- Mounts an encoder on a motor's rear cover, centred on the shaft. Datum: the cover's rear face, rearward positive.
- Cover: bore 60 mm, 13 mm deep, its mouth widened over the first 1.4 mm; four M4 threads on a 72 mm circle, at 45° to the encoder's socket.
- Encoder: 58 mm across, flange face at +5, pilot 50 × 3 mm; three M4 threads, 10 deep, on 42 mm, the first in line with its socket. A 1.5 mm O-ring seals its face.
- A bellows coupling, 25 mm across, is already on the encoder when it is fitted. It slides 9 mm onto the motor's shaft and must not be knocked sideways.
- Coolant outside: IP65.
- Load: the encoder's 0.3 kg.
- Yearly need: 1,500.

The coupling is the delicate neighbour. If the encoder were free while its clamp hub found the shaft, the bellows would take the knock. So the spigot is 11 mm long. Less its chamfer and the cover's lead-in, 9.1 mm guides, just more than the 9 mm that the coupling slides.

All fits are round and coaxial, so it is turned from aluminium bar and drilled in a jig. The spigot is 59.96 mm, and the encoder's pilot sits in a 50 mm recess, 3.3 mm deep.

The flange is 84 mm across and 5 mm thick. Its four screws lie outside the encoder and are reached from the rear with the encoder in place. The encoder's own three screws go in from the front, beforehand, through 4.5 mm holes.

A groove in the spigot seals toward the cover, and a 54 mm recess, 1.15 mm deep, takes the encoder's ring. The 30 mm hole clears the coupling by 2.5 mm all round.

CAD program (OpenSCAD, mm):

```openscad
// Encoder adapter.

$fn = 192;

EDGE = 0.5;  // chamfer of turned edges
SPIGOT_PLAY = 0.04;
ADAPTER_SPIGOT = 60;
GROOVE_W = 2.65;
GROOVE_H = 1.5;
GROOVE_AT = 2.2;
CLEAR_4 = 4.5;
ADAPTER_D = 84;
ADAPTER_T = 5;
ADAPTER_HOLE = 30;
ADAPTER_CIRCLE = 72;
ADAPTER_SPIGOT_L = 11;  // it centres the encoder before the coupling meets the shaft
ENCODER_ANGLE = 118;
ENCODER_PILOT = 50;
ENCODER_PILOT_L = 3;
ENCODER_CIRCLE = 42;
ENCODER_RING_ROOM = [54, 1.15];
ADAPTER_SCREWS = [for (k = [0:3]) ENCODER_ANGLE + 45 + 90 * k];
ENCODER_SCREWS = [for (k = [0:2]) ENCODER_ANGLE + 120 * k];
eps = 0.5;

// A spigot's contour from its tip at z = -length to its root at z = 0, without the groove.
function spigot(d, length) =
    let (r = (d - SPIGOT_PLAY) / 2)
    [[r - EDGE, -length], [r, -length + EDGE], [r, 0]];

ADAPTER_OUTSIDE = concat(
    spigot(ADAPTER_SPIGOT, ADAPTER_SPIGOT_L),
    [
        [ADAPTER_D / 2 - EDGE, 0],
        [ADAPTER_D / 2, EDGE],
        [ADAPTER_D / 2, ADAPTER_T - EDGE],
        [ADAPTER_D / 2 - EDGE, ADAPTER_T]
    ]
);
ADAPTER_RECESS = [
    [ENCODER_RING_ROOM[0] / 2, ADAPTER_T],
    [ENCODER_RING_ROOM[0] / 2, ADAPTER_T - ENCODER_RING_ROOM[1]],
    [ENCODER_PILOT / 2, ADAPTER_T - ENCODER_RING_ROOM[1]],
    [ENCODER_PILOT / 2, ADAPTER_T - ENCODER_PILOT_L - 0.3],
    [ADAPTER_HOLE / 2, ADAPTER_T - ENCODER_PILOT_L - 0.3],
    [ADAPTER_HOLE / 2, -ADAPTER_SPIGOT_L]
];

// The section of a spigot's O-ring groove, below a root at z = 0.
module groove_section(d) {
    translate([d / 2 - GROOVE_H, -GROOVE_AT - GROOVE_W])
        square([GROOVE_H + eps, GROOVE_W]);
}

// Through holes on a bolt circle.
module screw_holes(circle_d, angles) {
    for (a = angles)
        rotate([0, 0, a])
            translate([circle_d / 2, 0, -ADAPTER_SPIGOT_L - eps])
                cylinder(d = CLEAR_4, h = ADAPTER_SPIGOT_L + ADAPTER_T + 2 * eps);
}

module adapter() {
    difference() {
        rotate_extrude()
            difference() {
                polygon(concat(ADAPTER_OUTSIDE, ADAPTER_RECESS));
                groove_section(ADAPTER_SPIGOT);
            }
        screw_holes(ADAPTER_CIRCLE, ADAPTER_SCREWS);
        screw_holes(ENCODER_CIRCLE, ENCODER_SCREWS);
    }
}

adapter();
```
